Two servos that nod a robot's head ride on a carrier that turns with the neck. Datum: the turning axis at the carrier's seat, y back, z up.

It is clamped between a 46 mm gear hub below and a 48 x 24 column foot above by four M4 screws at (±18, ±6), round a 17 mm spigot. The servo shafts lie along x at y 63, z 36, with horns inward. Their lugs bear at x ±50, with M3 holes at y 29 and 77, z 31 and 41. The cases, y 33 to 73 and z 26 to 46, pass inward to x ±42.5. The cranks' links sweep down to z 4. Each servo reacts 2 N m.

Two fixed posts, 8 across, stand at radius 62.5, 67° either side of straight ahead, tops at z -15. The carrier must meet them at 54° of turn, with up to 5 N m. Gear teeth reach radius 29 below. Stay within 110 mm of the axis. Five a year.

Two upright walls joined by a floor make a U, so one piece of 3 mm aluminium sheet is laser cut and bent. The walls' outer faces are at x ±50, where the lugs bear. They stand 47 high, and each has a notch open at the top, 40.6 mm long, so a servo can be lowered in. The M3 holes are tapped straight into the sheet after bending, so their positions don't depend on the bend. The floor ends at z 3, under the links' sweep.

Ahead, a nose passes over the gear teeth, and its end is bent down as a stop tab 20 wide at radius 62.5. Half the tab and half a post make 14 mm, or 13° at that radius, so contact comes at 54°. The tab reaches z -23 and overlaps the posts by 8 mm. The stop force is 5 / 0.0625 = 80 N, taken edgewise across the tab's 20 mm.

A 17.3 mm hole clears the spigot, and the four screws clamp the floor. It is anodised black.

The model, in build123d:

```python
"""Servo platform. A U with a notch for a neck servo in each cheek, and a nose over the wheel's teeth whose tab is bent down between the stop posts."""

from build123d import *

CLEARANCE = {2: 2.4, 2.5: 2.9, 3: 3.4, 4: 4.5, 5: 5.5}
SERVO_ENDS = (-10, 30)
SERVO_WIDE = 20
SERVO_LUG = 2.5
SERVO_HOLES = [(x, y) for x in (-14, 34) for y in (-5, 5)]
SERVO_HORN = 18.5
SERVO_PLAY = 0.3
ARM_HOLES = (16, 20, 24, 28)
BALL_FOOT = 6
DECK_TOP = 306
WHEEL_Z = DECK_TOP + 16
WHEEL_HUB = 14
SPIGOT_D = 17
PLATFORM_Z, PLATFORM_T = WHEEL_Z + WHEEL_HUB, 3
COLUMN_SCREWS = [(x, y) for x in (-18, 18) for y in (-6, 6)]
ROD_X, HEAD_LEVER, CRANK, CRANK_Z = 28, 35, ARM_HOLES[-1], 372
NECK_SERVO_X, NECK_SERVO_Y = ROD_X + BALL_FOOT + SERVO_HORN, HEAD_LEVER + CRANK  # behind the rods, so that they swing clear of the chest
STOP_TAB, STOP_TAB_R, STOP_TAB_LOW = 20, 61, 23
PLATFORM_HALF, PLATFORM_SPAN, PLATFORM_NOSE, PLATFORM_HIGH = NECK_SERVO_X - SERVO_LUG, (-14, 84), [(STOP_TAB / 2, -44), (22, -32)], 47
X, Y, Z = Vector(1, 0, 0), Vector(0, 1, 0), Vector(0, 0, 1)
CUT, UP = Mode.SUBTRACT, (Align.CENTER, Align.CENTER, Align.MIN)


def at(point, way=Z, across=None):
    """A place whose z points along way, and whose x points across."""
    return Plane(point, x_dir=across or (Y if abs(Vector(way).X) > 0.9 else X), z_dir=way).location


def front_plane(y):
    """Sketches on it are drawn in x and z, and rise toward -y."""
    return Plane.XZ.offset(-y)


def block(xs, ys, zs, mode=Mode.ADD):
    with Locations([tuple(sum(span) / 2 for span in (xs, ys, zs))]):
        Box(*(abs(b - a) for a, b in (xs, ys, zs)), mode=mode)


def boss(points, way, d, length, mode=Mode.ADD):
    with Locations([at(p, way) for p in points]):
        Cylinder(d / 2, length, align=UP, mode=mode)


def bore(points, way, d, depth):
    boss(points, way, d, depth, CUT)


def outline(corners, radius=0):
    with BuildSketch() as sketch:
        turn = sum(a[0] * b[1] - a[1] * b[0] for a, b in zip(corners, [*corners[1:], corners[0]]))
        Polygon(*(corners if turn > 0 else corners[::-1]), align=None)
        if radius:
            fillet(sketch.vertices(), radius)
    return sketch.sketch


def pad(sketch, plane, amount, mode=Mode.ADD):
    extrude(plane * sketch, amount, dir=plane.z_dir, mode=mode)


def on(place, points, z=0):
    """Where points of a placed part lie."""
    return [(place * Pos(x, y, z)).position for x, y in points]


def both_halves(half):
    return half + [(-x, z) for x, z in half[::-1]]


def channel_section(half, high, t):
    """A U of sheet, open toward +y, bent at a radius of one thickness."""
    with BuildSketch() as sketch:
        with Locations((0, high)):
            RectangleRounded(2 * half, 2 * high, 2 * t)
            RectangleRounded(2 * (half - t), 2 * (high - t), t, mode=CUT)
        with Locations((0, 2 * high)):
            Rectangle(4 * half, 2 * high, mode=CUT)
    return sketch.sketch


NOTCH_SPAN = [NECK_SERVO_Y - SERVO_ENDS[1] - SERVO_PLAY, NECK_SERVO_Y - SERVO_ENDS[0] + SERVO_PLAY]
NOTCH_LOW = CRANK_Z - PLATFORM_Z - SERVO_WIDE / 2 - SERVO_PLAY
PLATFORM_BORE = SPIGOT_D + 0.3
PLATFORM_THREADS = [(side * PLATFORM_HALF, NECK_SERVO_Y - y, CRANK_Z - PLATFORM_Z + z) for side in (-1, 1) for y, z in SERVO_HOLES]

t, flat = PLATFORM_T, PLATFORM_HALF - 2 * PLATFORM_T
with BuildPart() as platform:
    pad(channel_section(PLATFORM_HALF, PLATFORM_HIGH, t), front_plane(PLATFORM_SPAN[1]), PLATFORM_SPAN[1] - PLATFORM_SPAN[0])
    pad(outline(both_halves([(STOP_TAB / 2, t - STOP_TAB_R), *PLATFORM_NOSE, (flat - t, PLATFORM_SPAN[0])])), Plane.XY, t)
    with BuildSketch(Plane.YZ):
        with Locations((t - STOP_TAB_R, -t)):
            Circle(2 * t)
            Circle(t, mode=CUT)
            Rectangle(3 * t, 3 * t, align=(Align.MAX, Align.MIN), mode=Mode.INTERSECT)
    extrude(amount=STOP_TAB / 2, both=True)
    block((-STOP_TAB / 2, STOP_TAB / 2), (-STOP_TAB_R - t, -STOP_TAB_R), (-STOP_TAB_LOW, -t))
    block((-60, 60), NOTCH_SPAN, (NOTCH_LOW, PLATFORM_HIGH), CUT)
    bore([(0, 0, 0)], Z, PLATFORM_BORE, t)
    bore(on(Pos(), COLUMN_SCREWS), Z, CLEARANCE[4], t)
    for x, y, z in PLATFORM_THREADS:
        bore([(x, y, z)], -X if x > 0 else X, 3, t)

result = platform.part
```
